This is the upper half of a survey drone's fuselage. Datum: centreline, z = 0 at the spar's middle, nose toward −y; mm.
- Lower half: spans x ±204, y −226 to 243. The seam is at z = 0, sinking 0.085 per mm forward of y = −60. Its lip is 2 high, 1.15 to 2.1 inside the edge, and absent for 10 at the tail.
- Spar: 40 × 20, along x at y = −28; it carries the arms' lift.
- Hatch seat: z = 29 at y = 0, falling 1.6° aft. Corners (±53, −116), (±78, −10), (±70, 125), (±48, 205); radii 27, 260, 260, 36. Rim 4.5 wide; inside it a gasket ledge 1.1 lower; opening 10 inside the outline.
- Latch inserts, M3 × 5: x ±186 and ±197, y −28, z 17.5.
- Aerial jacks, 6.35 thread, 8 hexagon, 3 wall: x ±159, y −17, z 18.5.
- IP64; 150 a year.

The skin keeps weather out and holds its shape round the hatch, while the spar takes the flight loads. A thin, double-curved shell with bosses suits injection moulding, and glass-filled nylon keeps it stiff at a wall of 2.2 mm, or 2.5 mm under the hatch seat.

Everything is drawn along z. A rebate 2.1 mm high receives the lower half's lip with 0.1 mm play. It stops at the tail, where the full wall leaves room for an edge gate.

Ribs at x ±135 and ±172, 1.6 mm thick at the seam, support the shoulders beside the spar. The spar's bed has 0.3 mm to each side at the seam for glue. Raised pads bring the latches to z = 17.5, with 4 mm seats for the inserts. Under each aerial a hexagonal pocket, 8.2 mm across flats, keeps the jack from turning while its nut is tightened. The crown blends up to the tilted hatch seat, so the opening has one flat sealing face.

CAD program (build123d, mm):

```python
"""Upper skin."""

import functools
import math
from bisect import bisect
from build123d import *

BOND = 0.15  # glue line
SKIN, HULL_WALL = 2.5, 2.2
SEAM_KNEE_Y, SEAM_DROOP = -60, 0.085  # the seam sinks toward the nose
HULL_LIP, HULL_LIP_H, HULL_LIP_PLAY = (1.15, 2.1), 2, 0.1  # the lower skin's lip lies in the upper one's rebate, so far inside the edge
HULL_GATE = 10  # at the tail the upper skin keeps its whole wall for the mould's gate
TAIL_DRAFT = 0.05
BELLY = -94
FLOOR = BELLY + SKIN
KEEL_W, KEEL_Y0, KEEL_Y1 = 130, -60, 160  # flat seat of the belly plate
HULL = [  # x, nose, tail, crest's y and z, keel's y and z, fullness of chin, brow, back and tail
    (0, -226, 243, -45, 30, 15, -101, 1.9, 2.1, 6, 6),
    (25, -215, 240, -45, 25, 15, -101, 1.85, 2.1, 6, 6),
    (50, -193, 224, -45, 18, 20, -99, 1.7, 2.3, 6, 5.5),
    (70, -174, 188, -40, 15, 20, -88, 1.6, 2.4, 5.5, 3.8),
    (90, -155, 126, -30, 15, 10, -60, 1.6, 2.4, 4, 2.6),
    (112, -134, 58, -25, 15, -10, -31, 1.8, 2.4, 3, 2.3),
    (140, -109, 18, -25, 15, -25, -20, 2.1, 2.6, 2.8, 2.4),
    (172, -81, 3, -27, 16, -28, -17, 2.4, 2.7, 2.8, 2.7),
    (204, -57, 0, -28, 17, -28, -17, 2.8, 2.9, 2.9, 2.8),
]
SHOULDER_X = HULL[-1][0]
HATCH = [(53, -116, 27), (78, -10, 260), (70, 125, 260), (48, 205, 36)]  # half the rim's outline: x, y, radius
SEAT_Z, SEAT_FALL = 29, 1.6  # the hatch's seat at y = 0, and its slope to the tail in degrees
HUMP_SKIRT, HUMP_NOSE_SKIRT = 44, 95  # widths over which the hump blends into the wings and the nose
RIM_W = 4.5
LEDGE_W = 10
GASKET_SET = 2.4
COVER_LIFT = 1.3  # of its edge over the seat
LEDGE_SINK = GASKET_SET - COVER_LIFT
COVER_MID_Y = 40
WHIP_X = 159
WHIP_Y = -17
WHIP_Z = 18.5
SMA_HOLE = 6.5
SMA_FLATS = 8
SMA_WALL = 3
BUTTON_Y, BUTTON_D = 189, 16
VENT_D, HULL_VENT = 12, (0, -47)  # M12 x 1.5 breather, in a window of the belly plate out of the rotors' wash
STATIC_X = -22
STATIC_D = 6
LEG_LEAD_HOLE = 6
LEG_LEAD_X = 56
LEG_LEAD_Y = 112
SPAR_Y = -28
SPAR_W = 40
SPAR_H = 20
SPAR_RIBS = (135, 172)
POST_X = 54
POST_PITCH = 22
PAD_YS = (30, 135)
TRAY_SCREWS = [(x, y) for x in (-20, 20) for y in PAD_YS]
BOARD_Y = -73
BOARD_Z = -70
BOARD_SCREWS = [(x, y) for x in (-27, 27) for y in (-23, 17)]
CONTACT = (30, 20)
CONTACT_Y = -21
CONTACT_PITCH = 46
FOLD_X = 210
COLLAR_H = 35
COLLAR_T = FOLD_X - SHOULDER_X
ARM_LATCH = (38, 12, 7)
LATCH_SCREWS = (8, 19)
UP = (Align.CENTER, Align.CENTER, Align.MIN)
DOWN = (Align.CENTER, Align.CENTER, Align.MAX)


def polar(radius, angle, z=0):
    return Vector(radius * math.cos(math.radians(angle)), radius * math.sin(math.radians(angle)), z)


def outline(corners, plane=Plane.XY):
    """A face through corners (u, v) or (u, v, radius)."""
    if sum(a[0] * b[1] - b[0] * a[1] for a, b in zip(corners, corners[1:] + corners[:1])) < 0:
        corners = corners[::-1]
    face = Face(Wire.make_polygon([c[:2] for c in corners]))
    for u, v, *radius in corners:
        if radius and radius[0]:
            face = face.fillet_2d(radius[0], [face.vertices().sort_by_distance((u, v, 0))[0]])
    return plane * face


def oblong(x0, x1, y0, y1, radius=0, plane=Plane.XY):
    return outline([(x0, y0, radius), (x1, y0, radius), (x1, y1, radius), (x0, y1, radius)], plane)


def both_sides(half):
    return half + [(-x, *rest) for x, *rest in half[::-1]]


def between(rows, at):
    """The row at a place, on curves through the given rows that never overshoot them."""
    k = min(max(bisect([r[0] for r in rows], at) - 1, 0), len(rows) - 2)
    rate = lambda i: [(v - u) / (rows[i + 1][0] - rows[i][0]) for u, v in zip(rows[i], rows[i + 1])]
    slope = lambda i: [2 * p * q / (p + q) if p * q > 0 else 0 for p, q in zip(rate(max(i - 1, 0)), rate(min(i, len(rows) - 2)))]
    h = rows[k + 1][0] - rows[k][0]
    t = (at - rows[k][0]) / h
    return [
        (1 + 2 * t) * (1 - t) ** 2 * a + t * (1 - t) ** 2 * h * p + t * t * (3 - 2 * t) * b + t * t * (t - 1) * h * q
        for a, b, p, q in zip(rows[k], rows[k + 1], slope(k), slope(k + 1))
    ]


def steps(start, end, count):
    return [start + (end - start) * k / count for k in range(count + 1)]


def oval(front, top, rear, bottom, fullness, count=6):
    """Points round a section from its lowest one, through four extremes. Fullness 2 makes a quarter an ellipse, 6 nearly square."""
    points = []
    for k, (side, pole, n) in enumerate(zip((front, front, rear, rear), (bottom, top, top, bottom), fullness)):
        arc = []
        for way in (polar(1, angle) for angle in steps(0, 90, count)):
            way *= (abs(way.X) ** n + abs(way.Y) ** n) ** (-1 / n)
            arc.append((pole[0] + (side[0] - pole[0]) * way.X, side[1] + (pole[1] - side[1]) * way.Y))
        points += (arc if k % 2 else arc[::-1])[:-1]
    return points


def skin(ring, stations):
    """A smooth solid through the sections ring(station)."""
    rings = [ring(station) for station in stations]
    return Solid.make_loft([Wire([Edge.make_spline(points, periodic=True, parameters=list(range(len(points) + 1)))]) for points in rings])


HULL_ROWS = [(-x, *rest) for x, *rest in HULL[:0:-1]] + HULL
POST_SCREWS = [(x, SPAR_Y + y) for x in (POST_X, -POST_X) for y in (-POST_PITCH / 2, POST_PITCH / 2)]
CONTACT_SCREWS = [(x, CONTACT_Y) for x in (-CONTACT_PITCH / 2, CONTACT_PITCH / 2)]
LEG_LEADS = [(side * LEG_LEAD_X, LEG_LEAD_Y) for side in (1, -1)]
ARM_PIVOT = FOLD_X + COLLAR_T - ARM_LATCH[0]
SEAT = Location((0, 0, SEAT_Z), (-SEAT_FALL, 0, 0))


def seam_height(y):
    return SEAM_DROOP * min(y - SEAM_KNEE_Y, 0)


@functools.cache
def hatch(inset=0):
    edge = outline(both_sides(HATCH)).outer_wire()
    return Face(edge.offset_2d(-inset) if inset else edge)


@functools.cache
def hatch_points(inset, count):
    edge = hatch(inset).outer_wire()
    return [edge @ (k / count) for k in range(count)]


def hump(x, y):
    """1 under the hatch, falling smoothly to 0 on the wings and the nose."""
    inset = 22
    gap, near = min((math.hypot(p.X - x, p.Y - y), (p.X, p.Y)) for p in hatch_points(inset, 240))
    if math.hypot(x, y - COVER_MID_Y) < math.hypot(near[0], near[1] - COVER_MID_Y):
        return 1
    skirt = HUMP_SKIRT + (HUMP_NOSE_SKIRT - HUMP_SKIRT) * (max(near[1] - y, 0) / gap) ** 2
    share = min(max(gap - inset + 7, 0) / skirt, 1)
    return 1 - share * share * (3 - 2 * share)


def hull_ring(x, wall=0, count=14):
    """With a wall: the section that lies so much further out, drawn in by as much all round."""
    beside = x + wall * math.tanh(x / 10)
    _, nose, tail, crest_y, crest, keel_y, keel, *fullness = between(HULL_ROWS, beside)
    points = []
    for k, (y, z) in enumerate(
        oval((nose + wall, seam_height(nose + wall)), (crest_y, crest - wall), (tail - wall, 0), (keel_y, keel + wall), fullness, count)
    ):
        if count < k < 3 * count:
            low = seam_height(nose + wall) if y < crest_y else 0
            z += (z - low) / (crest - wall - low) * (SEAT_Z + 5 - y * math.tan(math.radians(SEAT_FALL)) - crest) * hump(beside, y)
        if k >= 3 * count:
            y += TAIL_DRAFT * z * (y - keel_y) / (tail - keel_y)
        points.append(Vector(x, y, z))
    return points


@functools.cache
def hull(wall=0):
    end = SHOULDER_X - max(wall, 0)
    return skin(lambda x: hull_ring(x, wall), steps(-end, end, 40))


def keel(wall):
    return Solid.extrude_taper(
        oblong(wall - KEEL_W / 2, KEEL_W / 2 - wall, KEEL_Y0 + wall, KEEL_Y1 - wall, 20 - wall, Plane.XY.offset(BELLY + wall)), (0, 0, 34), -4
    )


def ledge_step(wall):
    """Inside the rim the ledge steps down to take the gasket"""
    top, bottom = hatch(RIM_W - wall), Pos(0, 0, -LEDGE_SINK) * hatch(RIM_W - wall + 0.1)
    return SEAT * Pos(0, 0, -wall) * Solid.make_loft([top.outer_wire(), bottom.outer_wire()])


def under_fuselage_seam():
    """All that lies below the seam, which is the moulds' parting too."""
    with BuildPart() as below:
        extrude(outline([(-320, seam_height(-320)), (SEAM_KNEE_Y, 0), (320, 0), (320, -200), (-320, -200)], Plane.YZ), 320, both=True)
    return below.part


@functools.cache
def fuselage_outside():
    with BuildPart() as outside:
        add(hull())
        split(bisect_by=Plane.XY.offset(BELLY))
        split(bisect_by=Plane(SEAT), keep=Keep.BOTTOM)
        add(ledge_step(0), mode=Mode.SUBTRACT)
        add(keel(0))
        for side in (1, -1):
            extrude(Pos(side * (ARM_PIVOT + 9), SPAR_Y, COLLAR_H / 2 - 3) * oblong(-15.5, 15.5, -9, 9), 3, taper=15)  # pad for the latch
            with Locations((side * WHIP_X, WHIP_Y, WHIP_Z)):
                Cone(12, 7.5, 7, align=DOWN)
    return outside.part


@functools.cache
def fuselage_room():
    """The room inside both skins, with its ribs, bosses and openings"""
    with BuildPart() as room:
        add(hull(HULL_WALL))
        split(bisect_by=Plane.XY.offset(FLOOR))
        split(bisect_by=Plane(SEAT).offset(-SKIN), keep=Keep.BOTTOM)
        add(ledge_step(SKIN), mode=Mode.SUBTRACT)
        add(keel(SKIN))
        for side in (1, -1):
            for x in SPAR_RIBS:
                extrude(oblong(side * x - 0.8, side * x + 0.8, SPAR_Y - 36, SPAR_Y + 60), 26, both=True, taper=-0.8, mode=Mode.SUBTRACT)
            with Locations(*[(side * (ARM_PIVOT + x), SPAR_Y, SPAR_H / 2 + BOND) for x in LATCH_SCREWS]):
                Cone(3.9, 4, 5.5, align=UP, mode=Mode.SUBTRACT)
            with Locations((side * WHIP_X, WHIP_Y, SPAR_H / 2 + BOND)):
                Cone(6.6, 6.8, 8, align=UP, mode=Mode.SUBTRACT)
            with BuildSketch(Plane((side * WHIP_X, WHIP_Y, WHIP_Z - SMA_WALL))):  # keeps the aerial's jack from turning
                RegularPolygon(SMA_FLATS / 2 + 0.1, 6, major_radius=False)
            extrude(amount=-7, taper=-1)
        for x, y in BOARD_SCREWS:
            with Locations((x, BOARD_Y + y, BOARD_Z)):
                Cone(4.1, 3.8, 24, align=DOWN, mode=Mode.SUBTRACT)
                Cone(1.7, 1.9, 21.2 if y > 0 else 11.5, align=DOWN)
                Cylinder(2, 5.5, align=DOWN)
        for side in (1, -1):
            extrude(oblong(side * 120, side * (SHOULDER_X + 8), SPAR_Y - SPAR_W / 2 - 0.3, SPAR_Y + SPAR_W / 2 + 0.3), SPAR_H / 2 + 0.1, both=True, taper=1)
        extrude(SEAT * Pos(0, 0, -LEDGE_SINK - SKIN - 1) * hatch(LEDGE_W), LEDGE_SINK + SKIN + 5, (0, 0, 1))
        with Locations(*[(x, y, BELLY) for x, y in POST_SCREWS + TRAY_SCREWS]):
            Cylinder(2.25, 8)
        for d, places in (
            (BUTTON_D + 0.2, [(0, BUTTON_Y)]), (VENT_D + 0.2, [HULL_VENT]), (STATIC_D + 0.2, [(STATIC_X, BUTTON_Y)]), (LEG_LEAD_HOLE, LEG_LEADS),
            (3.4, CONTACT_SCREWS)
        ):
            with Locations(*[(x, y, BELLY) for x, y in places]):
                Cylinder(d / 2, 8)
        with Locations((0, CONTACT_Y, BELLY)):
            Box(CONTACT[0] + 1, CONTACT[1] + 1, 8)
    return room.part


def upper_skin_holes():
    """Seats of the heat-set inserts and the aerials' jacks"""
    with BuildPart() as holes:
        with Locations(*[(side * (ARM_PIVOT + x), SPAR_Y, COLLAR_H / 2) for x in LATCH_SCREWS for side in (1, -1)]):
            Cylinder(2, 12.4)
        with Locations(*[(side * WHIP_X, WHIP_Y, WHIP_Z) for side in (1, -1)]):
            Cylinder(SMA_HOLE / 2, 2 * SMA_WALL + 2)
    return holes.part


@functools.cache
def fuselage_shell():
    return fuselage_outside() - fuselage_room()


def hull_lap(near, far, play):
    """Strips on the seam, along its front and its rear edge, from near to far inside them."""
    end = SHOULDER_X - HULL_WALL - 1 + play
    with BuildPart() as lap:
        for edge, inward in ((1, 1), (2, -1)):
            line = lambda wall: [(x, between(HULL_ROWS, x + wall * math.tanh(x / 10))[edge] + inward * wall, -20) for x in steps(-end, end, 40)]
            a, b = (Edge.make_spline(line(wall), parameters=list(range(41))) for wall in (near - play, far))
            extrude(Face(Wire([a, b, Edge.make_line(a @ 0, b @ 0), Edge.make_line(a @ 1, b @ 1)])), 30, (0, 0, 1))
        with Locations((0, HULL[0][2])):
            Box(HULL_GATE - 2 * play, 20, 50, mode=Mode.SUBTRACT)
        add(Pos(0, 0, HULL_LIP_H + play) * under_fuselage_seam(), mode=Mode.INTERSECT)
        add(under_fuselage_seam(), mode=Mode.SUBTRACT)
    return lap.part


def hull_rebate():
    return hull_lap(HULL_LIP[0], HULL_WALL + 1, HULL_LIP_PLAY)


with BuildPart() as upper:
    add(fuselage_shell())
    add(under_fuselage_seam(), mode=Mode.SUBTRACT)
    add(hull_rebate(), mode=Mode.SUBTRACT)
    add(upper_skin_holes(), mode=Mode.SUBTRACT)

result = upper.part
```
